Stray balls will hit this cover, which closes the front of a twin-camera unit on an outdoor training machine. The unit sits in an oval bay, 172.8 x 50.8 mm at its floor and slightly wider outward. Heights count from that floor. The camera's back plate fills the first 2 mm and takes a 2.9 mm tapping screw from behind at 74 mm to each side of the middle. Two lenses, 12 mm across, stand 59 mm to each side and reach 16 mm; each needs a clear view of 35 degrees outward from its rim. A processor block between them, 76 x 32 mm, also reaches 16 mm. The machine's curved front lies at 34 mm in the middle and falls to about 10 mm at the bay's ends, and the cover should carry on that curve. One per machine, 10,000 a year.

Impact decides the material: polycarbonate, which also moulds with a glossy face. It must be a UV-stabilised grade, since sunlight makes the plain one brittle. The cover is a shell with 2 mm sides and a 2.1 mm face. The corner between them is rounded inside to 0.8 mm, since sharp ones are where polycarbonate cracks; the roots of the wells and bosses still need the same.

Its outline is 172 x 50 mm, which leaves 0.4 mm to the bay all round at the floor. The face follows the machine's front lengthwise and is domed by 3 mm across. It stands 35.5 mm high in the middle and about 11 mm at the ends.

The lenses lie about 8 mm behind that face. A 66 mm tennis ball resting in a well's mouth stays about 3 mm clear of the lens, but a hard hit bulges it further in, and it may reach the glass. Before the mould is cut, balls must be shot straight into the wells at full speed; if one touches, the lenses must sit deeper. Each looks out through a 12.3 mm hole at the bottom of a conical well. The cone starts 15 mm wide and opens at 39 degrees, so the face doesn't cut into the view. The wells' outer cone runs on to 28 mm high, like the inner one, and is 41 mm wide there. If it ended at 26 mm, the walls would thin from 2 mm to 1.2 mm just under the face, toward the middle of the cover, too little where balls hit. Two bosses inside take the screws from behind, and none show. With holes 10 mm deep, though, the bosses would be solid and 6.7 mm thick under the face, and would leave sink marks in the gloss. So the holes go 13 mm deep, to about 2 mm from the face; a faint ring may still show. The mould's halves shut on each other in the lens holes, so no drilling follows. The model doesn't have one change yet: it still lacks the rounded roots of the wells and bosses.

CAD program (FreeCAD, mm):

```python
"""Camera housing. The camera's glossy face, curved like the machine's front, with two lens wells. z points out of the bay, from its floor."""

import math
import FreeCAD as App
import Part
from FreeCAD import Vector

DRAFT = 1.0
ROOT = 0.8
SMALL_PILOT = 2.3
SMALL_BOSS = 6.2
FRONT_CROWN = [(-20, 180), (11, 192), (36, 203), (72, 212), (143, 221), (183, 214), (232, 203), (293, 194), (330, 197), (359, 207), (386, 218), (414, 222), (436, 221), (448, 215), (458, 205), (490, 180)]
FRONT_EDGE = [(-20, 158), (11, 171), (36, 186), (85, 197), (143, 205), (207, 186), (256, 167), (293, 160), (330, 165), (366, 174), (403, 175), (428, 162), (440, 142), (458, 128), (490, 110)]
SEAM = [(-20, 106), (335, 106), (366, 108), (392, 115), (416, 125), (440, 138), (460, 140), (490, 140)]
CAMERA_W, CAMERA_H, CAMERA_N, CAMERA_Z, CAMERA_DOME, BAY_Y = 172, 50, 2.8, 414, 3, 188
LENS_X, LENS_D, LENS_WELL_D, LENS_Y = 59, 12, 34, 203
CAMERA_SCREW_X = 74
CAMERA_BACK = 2


def oval(length, width, fullness, z):
    """A superellipse: 2 is an ellipse, 4 nearly a rounded square."""
    points = []
    for k in range(40):
        angle = math.radians(k * 360 / 40)
        c, s = math.cos(angle), math.sin(angle)
        r = (abs(c) ** fullness + abs(s) ** fullness) ** (-1 / fullness)
        points.append(Vector(length / 2 * c * r, width / 2 * s * r, z))
    curve = Part.BSplineCurve()
    curve.interpolate(Points=points, PeriodicFlag=True, Parameters=[float(k) for k in range(41)])
    return Part.Wire([curve.toShape()])


def drafted(z0, z1, grow=0.0, draft=DRAFT):
    """The camera's outline at z0, drawing in toward z1."""
    end = grow - (z1 - z0) * math.tan(math.radians(draft))
    return Part.makeLoft([oval(CAMERA_W + 2 * g, CAMERA_H + 2 * g, CAMERA_N, z) for g, z in ((grow, z0), (end, z1))], True, True)


def post(d, z0, z1, at=(0, 0), draft=0.0):
    """A round post or hole, d across at z0, drawing in toward z1; a negative draft widens it."""
    foot, length = Vector(*at, z0), z1 - z0
    if draft:
        return Part.makeCone(d / 2, d / 2 - length * math.tan(math.radians(draft)), length, foot)
    return Part.makeCylinder(d / 2, length, foot)


def turned(profile, at=(0, 0)):
    """A solid of revolution from (diameter, z) corners."""
    points = [Vector(d / 2, 0, z) for d, z in profile]
    face = Part.Face(Part.makePolygon(points + points[:1]))
    return face.revolve(Vector(0, 0, 0), Vector(0, 0, 1), 360).translated(Vector(*at, 0))


def pilot(d, mouth, floor, at=(0, 0)):
    """A moulded hole for a tapping screw: d across in its middle, with draft."""
    return post(d + abs(mouth - floor) * math.tan(math.radians(0.55)), mouth, floor, at, 0.55)


def curve_at(table, z):
    """The value at z on a smooth curve through the table's rows that never overshoots them."""
    k = min(max(sum(row[0] <= z for row in table) - 1, 0), len(table) - 2)
    rates = [(b[1] - a[1]) / (b[0] - a[0]) for a, b in zip(table, table[1:])]
    lean = [rates[0], *(2 * p * q / (p + q) if p * q > 0 else 0 for p, q in zip(rates, rates[1:])), rates[-1]]
    h = table[k + 1][0] - table[k][0]
    t = (z - table[k][0]) / h
    return (1 + 2 * t) * (1 - t) ** 2 * table[k][1] + t * (1 - t) ** 2 * h * lean[k] + t * t * (3 - 2 * t) * table[k + 1][1] + t * t * (t - 1) * h * lean[k + 1]


def shell_y(x, z):
    """How far the machine's front stands from the machine's middle, at x to the side and z up; it is a parabola from side to side."""
    crown, edge = curve_at(FRONT_CROWN, z), curve_at(FRONT_EDGE, z)
    return crown - (crown - edge) * (x / curve_at(SEAM, z)) ** 2


def behind_face(depth):
    def section(y):
        top, end = (shell_y(x, CAMERA_Z) + 1.5 - CAMERA_DOME * (2 * y / CAMERA_H) ** 2 - BAY_Y - depth for x in (0, 90))
        curve = Part.BezierCurve()
        curve.setPoles([Vector(-90, y, end), Vector(0, y, 2 * top - end), Vector(90, y, end)])
        lines = Part.makePolygon([Vector(90, y, end), Vector(90, y, -20), Vector(-90, y, -20), Vector(-90, y, end)])
        return Part.Wire([curve.toShape(), *lines.Edges])

    return Part.makeLoft([section(y) for y in (-40, 0, 40)], True, False, False, 8)


def wells(grow):
    # The inner and the outer cone end at the same height, so the wall keeps its thickness up to the face
    floor, rim = LENS_Y - BAY_Y - grow, LENS_Y - BAY_Y + 13
    return [turned([(0, floor), (LENS_D + 3 + grow, floor), (LENS_WELL_D + 2.6 * grow + 2, rim), (LENS_WELL_D + 2.6 * grow + 4, rim + 12), (0, rim + 12)], (s * LENS_X, 0)) for s in (-1, 1)]


screws = [(s * CAMERA_SCREW_X, 0) for s in (-1, 1)]
housing = drafted(CAMERA_BACK, 45, 0, 0.6).common(behind_face(0))

# The hollow, its upper edge rounded
hollow = drafted(CAMERA_BACK - 1, 45, -2, 0.6).common(behind_face(2.1))
hollow = hollow.makeFillet(ROOT, [e for e in hollow.Edges if all(v.Z > CAMERA_BACK for v in e.Vertexes)])
housing = housing.cut(hollow)

limit = behind_face(1)
solids = [*wells(2), *(post(SMALL_BOSS, CAMERA_BACK, 30, at, -DRAFT) for at in screws)]
housing = housing.multiFuse([solid.common(limit) for solid in solids]).removeSplitter()
for well in wells(0):
    housing = housing.cut(well)

# The screw holes run on to near the face, against sink marks
for hole in [*(post(LENS_D + 0.3, 5, 30, (s * LENS_X, 0)) for s in (-1, 1)), *(pilot(SMALL_PILOT, CAMERA_BACK, CAMERA_BACK + 13, at) for at in screws)]:
    housing = housing.cut(hole)

result = housing.removeSplitter()
Part.show(result)
```
